This wheel carries the tooling plate of an index table; a cam drives it through twelve rollers. Heights are from the bed, radii from its axis, in mm.

- Tooling plate: seat 152.4 up, pilot 88.9 × 6.35, six 5/16-18 screws on 152.4, one 5/16 dowel at radius 63.5 in line with a screw. The pilot's top takes four more such screws and two such dowels, on 76.2.
- Bearing's inner ring: 165.1 × 174, 117.5 to 130.2 up, clamped from below by a plate with six M5 on 155. A shim, nominally 1 thick, lies between plate and wheel.
- Dial seal: runs on 165.1, 137.8 to 150.5 up.
- Rollers: 30° apart, 57.15 up, middles at radius 78.55; studs 11.1 × 22.2 seat at radius 71.3. The cam comes to radius 73.
- Fixed tube: 50.8, sealed at the top by a 63.5 × 6.35 lip seal.
- Loads: 10,500 N down, 4,200 N sideways, 373 N m tilting, 444 N m from the cam, pushing up to 45° off level.

Each stop must lie within 45 arcseconds, and the whole table below 35 kg. 400 a year.

Dial and roller hub are one piece, because a joint between them could slip and spoil every stop. Ductile iron is cast round a core, then turned and ground. The cored room inside takes out more than 3 kg and leaves a 26 mm wall for the studs.

One roller may carry the whole torque: 444 / (0.0786 × cos 45°) = 8,000 N. At the mouth of its seat the stud then presses with 8,000 / (11.1 × 22.2) + 6 × 8,000 × 18.4 / (11.1 × 22.2²) = 194 MPa, which the iron bears. A ball and set screw from below lock each stud.

The seats are bored true to the ground bearing seat within a 0.011 mm zone. That is 0.0055 mm either way at radius 71.3, or 16 of the 45 arcseconds.

The hub's radius of 72 mm clears the cam by 1 mm. A 172 mm shoulder carries thrust onto the bearing's inner ring without reaching past its 174 mm. Bearing seat, seal track, pilot and dial face are ground in one holding, so the plate runs true.

The model, in CadQuery:

```python
"""Follower wheel. The dial flange and the hub that carries the followers, in one piece."""

import math
import cadquery as cq

DIAL_Z = 152.4
CAM_Z = 57.15
M5 = (5, 0.8)
M6 = (6, 1)
UNC_5_16 = (7.94, 1.411)
MOUTH, EDGE = 0.3, 0.5  # chamfers: on holes and on edges
TIGHT = 0.012
SHIM = 1  # the nominal thickness: the clamp's shim is ground to what its stack measures, from 0.6 to 1.4
NIP = 0.03  # by which the shimmed clamp presses the bearing's inner ring
DOWEL_5_16 = 7.94
DIAL_SEAL = (165.1, 190.5, 12.7)
TUBE_SEAL = (50.8, 63.5, 6.35)
OUTPUT_BEARING = (165.1, 190.5, 12.7)  # four-point contact
TUBE_SEAL_SINK = 0.5
FLANGE_Z = 117.5
DIAL_R, DIAL_CIRCLE, DIAL_THREAD_DEPTH = DIAL_SEAL[0] / 2, 152.4, 13
LOCATOR_R, LOCATOR_DEPTH, HOLE_ANGLE = 63.5, 9.7, 30
PILOT_R, PILOT_Z, PILOT_CIRCLE, PILOT_DOWEL_ANGLE = 44.45, DIAL_Z + 6.35, 76.2, -15
COLLAR_R, COLLAR_H = 86, 4.5
HUB_R, HUB_LOW_Z, HUB_ROOM_R, HUB_BORE_R = 72, CAM_Z - 16, 46, 27.5
HUB_WAIST_R, HUB_WAIST_Z, HUB_ROOF_Z = 54, 84, 133  # the cored room above the followers
CLAMP_CIRCLE = 155
CLAMP_SCREWS = 6
CLAMP_THREAD_DEPTH = 10.5
CLAMP_Z, COLLAR_Z = FLANGE_Z + NIP, FLANGE_Z + OUTPUT_BEARING[2]
CLAMP_SEAT_Z = CLAMP_Z + SHIM
STOPS = 6
FOLLOWERS = 12
STRADDLE = 180 / FOLLOWERS
PITCH_R = 78.55
ROLLER_W = 12.7
STUD_D = 11.1
STUD_COLLAR = 0.9
SEAT_R, SEAT_D = PITCH_R - ROLLER_W / 2 - STUD_COLLAR, 18
LOCK_R = 59


def polar(radius, angle):
    return radius * math.cos(math.radians(angle)), radius * math.sin(math.radians(angle))


def turned(*points):
    """A piece that is round about z, from its section (radius, z)."""
    return cq.Workplane("XZ").polyline(points).close().revolve(360, (0, 0, 0), (0, 1, 0))


def tap_drill(thread):
    return round(thread[0] - thread[1], 1)


def tapped(thread, depth):
    """A thread from z = 0 down, drilled two pitches deeper."""
    d, pitch = thread
    core, floor = tap_drill(thread) / 2, -(depth + 2 * pitch)
    return turned((0, 0), (d / 2 + MOUTH, 0), (d / 2, -MOUTH), (d / 2, -depth), (core, -depth), (core, floor), (0, floor - 0.6 * core))


def bored(d, depth):
    """A flat-bottomed seat with its chamfer, from z = 0 down."""
    return turned((0, 0), (d / 2 + MOUTH, 0), (d / 2, -MOUTH), (d / 2, -depth), (0, -depth))


def hub_room():
    """The cored room in the follower wheel."""
    section = (
        cq.Sketch()
        .polygon([
            (0, HUB_LOW_Z), (HUB_ROOM_R, HUB_LOW_Z), (HUB_ROOM_R, 2 * CAM_Z - HUB_LOW_Z), (HUB_WAIST_R, HUB_WAIST_Z),
            (HUB_WAIST_R, HUB_ROOF_Z), (0, HUB_ROOF_Z), (0, HUB_LOW_Z)])
        .vertices(cq.selectors.BoxSelector((1, CAM_Z, -1), (HUB_WAIST_R + 1, HUB_ROOF_Z + 1, 1)))
        .fillet(12)
    )
    return cq.Workplane("XZ").placeSketch(section).revolve(360, (0, 0, 0), (0, 1, 0))


def at_each(places, tool):
    """Copies of the tool at the points of a workplane."""
    return places.eachpoint(lambda place: tool.val().moved(place), True)


journal, seal_r, seal_z = (OUTPUT_BEARING[0] + TIGHT) / 2, TUBE_SEAL[1] / 2, PILOT_Z - TUBE_SEAL[2] - TUBE_SEAL_SINK
wheel = turned(
    (HUB_BORE_R, HUB_LOW_Z), (HUB_R - 1, HUB_LOW_Z), (HUB_R, HUB_LOW_Z + 1), (HUB_R, CLAMP_SEAT_Z), (journal - EDGE, CLAMP_SEAT_Z), (journal, CLAMP_SEAT_Z + EDGE),
    (journal, COLLAR_Z), (COLLAR_R, COLLAR_Z), (COLLAR_R, COLLAR_Z + COLLAR_H), (DIAL_R, COLLAR_Z + COLLAR_H), (DIAL_R, DIAL_Z - 1.2), (DIAL_R - 1.2, DIAL_Z),
    (PILOT_R, DIAL_Z), (PILOT_R, PILOT_Z - EDGE), (PILOT_R - EDGE, PILOT_Z), (seal_r + EDGE, PILOT_Z), (seal_r, PILOT_Z - EDGE), (seal_r, seal_z),
    (HUB_BORE_R, seal_z))
wheel = wheel.cut(hub_room())

# The tooling dial's face: 5/16-18 UNC threads and 5/16 dowel holes
dial_face = cq.Workplane("XY", origin=(0, 0, DIAL_Z))
pilot_face = cq.Workplane("XY", origin=(0, 0, PILOT_Z))
dial_thread = tapped(UNC_5_16, DIAL_THREAD_DEPTH)
wheel = (
    wheel
    .cut(at_each(dial_face.polarArray(DIAL_CIRCLE / 2, HOLE_ANGLE, 360, STOPS), dial_thread))
    .cut(at_each(pilot_face.polarArray(PILOT_CIRCLE / 2, HOLE_ANGLE, 360, 4), dial_thread))
    .cut(at_each(dial_face.pushPoints([polar(LOCATOR_R, HOLE_ANGLE)]), bored(DOWEL_5_16, LOCATOR_DEPTH)))
    .cut(at_each(pilot_face.polarArray(PILOT_CIRCLE / 2, PILOT_DOWEL_ANGLE, 360, 2), bored(DOWEL_5_16, DIAL_THREAD_DEPTH)))
)

# Follower seats, their locks and the clamp's threads
seat_plane = cq.Workplane("YZ", origin=(SEAT_R, 0, CAM_Z))
seat = seat_plane.circle(SEAT_D / 2).extrude(2 * (HUB_R - SEAT_R))
stud_hole = seat_plane.circle(STUD_D / 2).extrude(-(SEAT_R - HUB_ROOM_R + 3))
follower_seat = seat.union(stud_hole)
for k in range(FOLLOWERS):
    wheel = wheel.cut(follower_seat.rotate((0, 0, 0), (0, 0, 1), 90 + (2 * k - 1) * STRADDLE))

locks = (
    cq.Workplane("XY", origin=(0, 0, HUB_LOW_Z))
    .polarArray(LOCK_R, 90 - STRADDLE, 360, FOLLOWERS)
    .circle(M6[0] / 2)
    .extrude(CAM_Z - HUB_LOW_Z)
)
clamp_seat = cq.Workplane(cq.Plane(origin=(0, 0, CLAMP_SEAT_Z), xDir=(1, 0, 0), normal=(0, 0, -1)))
clamp_threads = at_each(clamp_seat.polarArray(CLAMP_CIRCLE / 2, 0, 360, CLAMP_SCREWS), tapped(M5, CLAMP_THREAD_DEPTH))
wheel = wheel.cut(locks).cut(clamp_threads)

result = wheel
```
